- Connects a tray table to the belt-driven carriage that moves it.
- Datum: the carriage's middle (x 0, along the travel), the front face of its bracket (y 0, positive toward the guide rail) and the table's underside (z 0); mm.
- Bracket: upright face, 40 wide, with four holes for M3 at x ±10, z -15.5 and -40.5. The screws pass on through it into the carriage. Below the face a foot stands out to y -17, with its top at z -50.5.
- Table: 8 thick, 1.3 kg, its middle at y 20. It has holes for M4 at x ±45, y 10 and 35, open from above only.
- The rail's web stands under the table from y 24 to 34, with its top at z -9. The table travels along it.
- An operator presses trays into the table by hand: 50 N at the tray's edge, 88 from the bracket's face.
- Moves at 250 mm/s. 120 a year.

An upright face and a level one, 50 mm each way, are just what stock angle offers. I saw 120 mm from 50 x 50 x 5 in 6061 and drill it in a jig. A milled bracket would do no more. The upright leg ends 0.5 mm above the bracket's foot, so I file its lower edge if the stock runs wide.

The upper leg reaches over the web to y 45, so all four table screws find metal. Being 5 mm thick, it leaves 4 mm above the web. The M4 threads go right through it, and the screws get six turns.

The 120 mm length comes from the table's screws at ±45, with 15 mm beyond them.

Pressing a tray in gives 50 x 88 = 4.4 N m at the corner. The bracket backs only 40 mm of the upright leg, so I count no more than that: the modulus is 40 x 5² / 6 = 167 mm³ and the stress 26 MPa, against the 240 MPa at which 6061-T6 yields. The four M3 screws stand in rows 25 mm apart: 4,400 / 25 = 176 N, or 88 N on each lower screw.

Anodising finishes it.

The model, in build123d:

```python
"""Table angle. The origin here lies at the brief's y 24, z -4: add 24 to y and take 4 from z to get the brief's figures."""

import math
from typing import NamedTuple
from build123d import *

UP = (0, 0, 1)
DOWN = (0, 0, -1)
RIGHT = (1, 0, 0)
BACK = (0, 1, 0)
CUT = Mode.SUBTRACT
GUIDE_Z = -24
TABLE_Z = (4, 12)
WAYS = {"x": RIGHT, "y": BACK, "z": UP}
PITCH = {3: 0.5, 4: 0.7, 5: 0.8, 6: 1, 8: 1.25, 12: 1.75}
CLEARANCE = {3: 3.4, 4: 4.5, 5: 5.5, 6: 6.6, 8: 9}
COUNTERBORE = {3: 6, 4: 8, 5: 10, 6: 11, 8: 15}


def along(at, way):
    """A place at a point, with its z axis along way."""
    return Location(Plane(at, z_dir=way))


def sketch(axis, at, corners):
    """An outline across an axis: corners (y, z), (x, z) or (x, y), each with its radius if it is rounded."""
    with BuildSketch() as shape:
        Polygon(*[c[:2] for c in corners], align=None)
        for u, v, radius in (c for c in corners if len(c) > 2 and c[2]):
            fillet(shape.vertices().sort_by_distance((u, v, 0))[0], radius)
    return {"x": Plane.YZ.offset(at), "y": Plane.XZ.offset(-at), "z": Plane.XY.offset(at)}[axis] * shape.sketch


def prism(axis, start, end, corners, mode=Mode.ADD):
    extrude(sketch(axis, start, corners), amount=end - start, dir=WAYS[axis], mode=mode)


def rods(points, way, d, length, mode=Mode.ADD):
    with Locations(*[along(p, way) for p in points]):
        Cylinder(d / 2, length, align=(Align.CENTER, Align.CENTER, Align.MIN), mode=mode)


def holes(points, way, d, depth):
    rods(points, way, d, depth, CUT)


class Bolts(NamedTuple):
    """A set of like screws. Their heads bear at seats, sunk by sink; they point along way, and their thread begins grip further on."""
    kind: str
    d: int
    length: float
    grip: float
    way: tuple
    seats: list
    sink: float = 0

    def points(self, depth):
        return [Vector(seat) + Vector(self.way) * depth for seat in self.seats]

    def at(self, place):
        """The same screws, seen from the frame in which place is given."""
        start = place.position
        return self._replace(way=tuple((place * Pos(self.way)).position - start), seats=[tuple((place * Pos(s)).position) for s in self.seats])


def clear(*sets):
    """Clearance holes, counterbored where the heads are sunk."""
    for bolts in sets:
        holes(bolts.points(0), bolts.way, CLEARANCE[bolts.d], bolts.grip)
        if bolts.sink:
            holes(bolts.points(-bolts.sink), bolts.way, COUNTERBORE[bolts.d], bolts.sink)


def thread_depth(bolts):
    return math.ceil(bolts.length - bolts.grip + 1.6 * PITCH[bolts.d])


def tap(*sets, through=0):
    """Tapped holes: through a wall of that thickness, or blind, with the core drilled on."""
    for bolts in sets:
        depth, pitch = through or thread_depth(bolts), PITCH[bolts.d]
        holes(bolts.points(bolts.grip), bolts.way, bolts.d, depth)
        if not through:
            holes(bolts.points(bolts.grip), bolts.way, round(bolts.d - pitch + 0.01, 1), depth + math.ceil(2 * pitch + 0.5))


def grid(xs, ys, zs):
    return [(x, y, z) for x in xs for y in ys for z in zs]


def both(size):
    return (-size, size)


CAP = "Cap screw"
ANGLE_BOLTS = Bolts(CAP, 3, 16, 13, BACK, grid(both(10), [-29], (GUIDE_Z - 12.5, GUIDE_Z + 12.5)))
TABLE_BOLTS = Bolts(CAP, 4, 8, 3.5, DOWN, grid(both(45), (-14, 11), [TABLE_Z[0] + 3.5]), 4.5)

top = TABLE_Z[0]
with BuildPart() as angle:
    prism("x", -60, 60, [(-29, top - 50), (-24, top - 50), (-24, top - 5), (21, top - 5), (21, top), (-29, top)])
    clear(ANGLE_BOLTS)
    tap(TABLE_BOLTS, through=5)

result = angle.part
```
